Background: a mobile robot's battery slides out at the back, and its rear corners carry signal lights. Its lowest rear cover has to allow both. Sizes in mm; heights from the floor, lengths behind the wheel axle.

Requirements:
- follow a base plate 545 wide that ends 380 behind, with R50 corners and its top at 33; M4 threads 257.5 to each side, 170 behind;
- end below the next cover, which begins at 120;
- let out a battery 200 wide whose underside is at 55;
- door screws, M4, pass through at 132 to each side, height 106, into nuts behind;
- light strips 8 high, centred at height 86, run round each corner from 187.5 off the centreline to 251 behind the axle. They are stuck to a steel backing inside and must shine out;
- clear 160 diameter wheels, axle at 80, that move 7 up and down; a guard screw, M3, sits 98.5 behind at height 63;
- carry a bonded rubber bumper up to height 51, with an M3 screw each side, 272 behind at height 46, and a cable 104 to the robot's left of centre at height 45.

200 a year.

Light strips and battery both need openings in a wrapped sheet, and these are cheapest to cut while it is flat. So: 2 mm DC01, laser cut, feet bent, corners rolled at 50 mm.

The battery's opening is 212 mm wide and open at the top. Below it a sill remains from 37 to 53 mm, 2 mm under the battery, which ties the two halves together and backs the bumper.

Each light has a slot 9 mm high that runs round the corner and 1 mm past the strip at both ends. The strip lies in the slot, on a backing spot welded inside. Skirt and backings are powder coated together after welding.

Feet and door holes are 5.5 mm for M4, to absorb bending error. Guard and bumper screws get 4.2 mm holes for M3 clinch nuts. The wheel cut-out's 92 mm radius leaves 5 mm when the wheel has moved. The top edge stays 1 mm short of the next cover.

CAD program (CadQuery, mm):

```python
"""Rear skirt."""

import math
import cadquery as cq

HALF_W, HALF_L, CORNER = 272.5, 380, 50
GAP, COVER_HOLE = 1, 5.5  # the seams between covers, and their wide holes for M4, take up the bending tolerance
SHEET = 2
CLEARANCE, BASE_T = 25, 8
FLOOR = CLEARANCE + BASE_T
SKIRT_FOOT = FLOOR + 2 * SHEET
REAR_SKIRT_TOP = 120
BUMPER_SCREW = (272, 46)
TAB_W, TAB_IN, TAB_Y, BUMPER_LEAD_XS, BUMPER_LEAD_Z = 30, 15, 170, (69, 104), SKIRT_FOOT + 8  # the leads are the bumpers' cables, front and rear
FRONT_SCREW = (170, 106)
REAR_STAY_X = 132
CORNER_LIGHT_Z = 86
CORNER_LIGHT_LEG = 84
CORNER_LIGHT_BACK = 40
LED_W = 8
LED_END = 5
HATCH_W = 212
HATCH_ZS = (53, 318)
ARCH_R = 92
GUARD_SCREW_R = 100
GUARD_SCREW_ANGLES = (58, 122, 190, 350)
WHEEL_D = 160
AXLE = WHEEL_D / 2
CLINCH = {3: 4.2, 4: 5.4, 6: 8.7}  # holes for clinch nuts and standoffs


def both(x, y):
    return [(x, y), (-x, y)]


def polar(r, angles):
    return [(r * math.cos(math.radians(a)), r * math.sin(math.radians(a))) for a in angles]


def wrap(end, foot, top):
    """A cover rolled round the rear, from y = end on both sides, with the wheel arches and the holes of the guards' nuts."""
    inside = CORNER - SHEET
    cover = (
        cq.Workplane("XY", origin=(0, 0, foot))
        .moveTo(-HALF_W, end)
        .lineTo(-HALF_W, HALF_L - CORNER)
        .tangentArcPoint((CORNER, CORNER))
        .lineTo(HALF_W - CORNER, HALF_L)
        .tangentArcPoint((CORNER, -CORNER))
        .lineTo(HALF_W, end)
        .lineTo(HALF_W - SHEET, end)
        .lineTo(HALF_W - SHEET, HALF_L - CORNER)
        .tangentArcPoint((-inside, inside))
        .lineTo(CORNER - HALF_W, HALF_L - SHEET)
        .tangentArcPoint((-inside, -inside))
        .lineTo(SHEET - HALF_W, end)
        .close()
        .extrude(top - foot)
    )
    axle = cq.Workplane("YZ", origin=(0, 0, AXLE))
    arches = axle.circle(ARCH_R).extrude(HALF_W, both=True)
    nuts = axle.pushPoints(polar(GUARD_SCREW_R, GUARD_SCREW_ANGLES)).circle(CLINCH[3] / 2).extrude(HALF_W, both=True)
    return cover.cut(arches).cut(nuts)


def skirt_tab():
    """A foot that is screwed to the base plate."""
    bend, diagonal = 2 * SHEET, math.sqrt(0.5)
    hinge = HALF_W - bend
    tip = hinge - TAB_IN - 3
    return (
        cq.Workplane("XZ", origin=(0, TAB_Y, 0))
        .moveTo(tip, FLOOR)
        .lineTo(hinge, FLOOR)
        .threePointArc((hinge + bend * diagonal, SKIRT_FOOT - bend * diagonal), (HALF_W, SKIRT_FOOT))
        .lineTo(HALF_W - SHEET, SKIRT_FOOT)
        .threePointArc((hinge + SHEET * diagonal, SKIRT_FOOT - SHEET * diagonal), (hinge, FLOOR + SHEET))
        .lineTo(tip, FLOOR + SHEET)
        .close()
        .extrude(TAB_W / 2, both=True)
        .edges("|Z and <X")
        .fillet(3)
    )


skirt = wrap(70, SKIRT_FOOT, REAR_SKIRT_TOP - GAP)

tab = skirt_tab()
skirt = skirt.union(tab).union(tab.mirror("YZ"))
skirt = skirt.cut(
    cq.Workplane("XY", origin=(0, 0, FLOOR))
    .pushPoints(both(HALF_W - TAB_IN, TAB_Y))
    .circle(COVER_HOLE / 2)
    .extrude(SHEET)
)

# the bumper's cable hole
rear = cq.Workplane("XZ", origin=(0, HALF_L, 0))
skirt = skirt.cut(rear.pushPoints([(BUMPER_LEAD_XS[1], BUMPER_LEAD_Z)]).circle(7 / 2).extrude(SHEET))

# the opening behind the rear door
hatch = (
    rear.center(0, sum(HATCH_ZS) / 2)
    .rect(HATCH_W, HATCH_ZS[1] - HATCH_ZS[0])
    .extrude(SHEET)
    .edges("|Y")
    .fillet(2)
)
skirt = skirt.cut(hatch)

slot = [2 * (CORNER + leg - LED_END + 1) for leg in (CORNER_LIGHT_BACK, CORNER_LIGHT_LEG)]
skirt = skirt.cut(
    cq.Workplane("XY", origin=(0, 0, CORNER_LIGHT_Z - LED_W / 2 - 0.5))
    .pushPoints(both(HALF_W, HALF_L))
    .rect(*slot)
    .extrude(LED_W + 1)
)  # the LED strips lie in these

skirt = skirt.cut(rear.pushPoints(both(REAR_STAY_X, FRONT_SCREW[1])).circle(COVER_HOLE / 2).extrude(SHEET))
skirt = skirt.cut(
    cq.Workplane("YZ").pushPoints([BUMPER_SCREW]).circle(CLINCH[3] / 2).extrude(HALF_W, both=True)
)

result = skirt
```
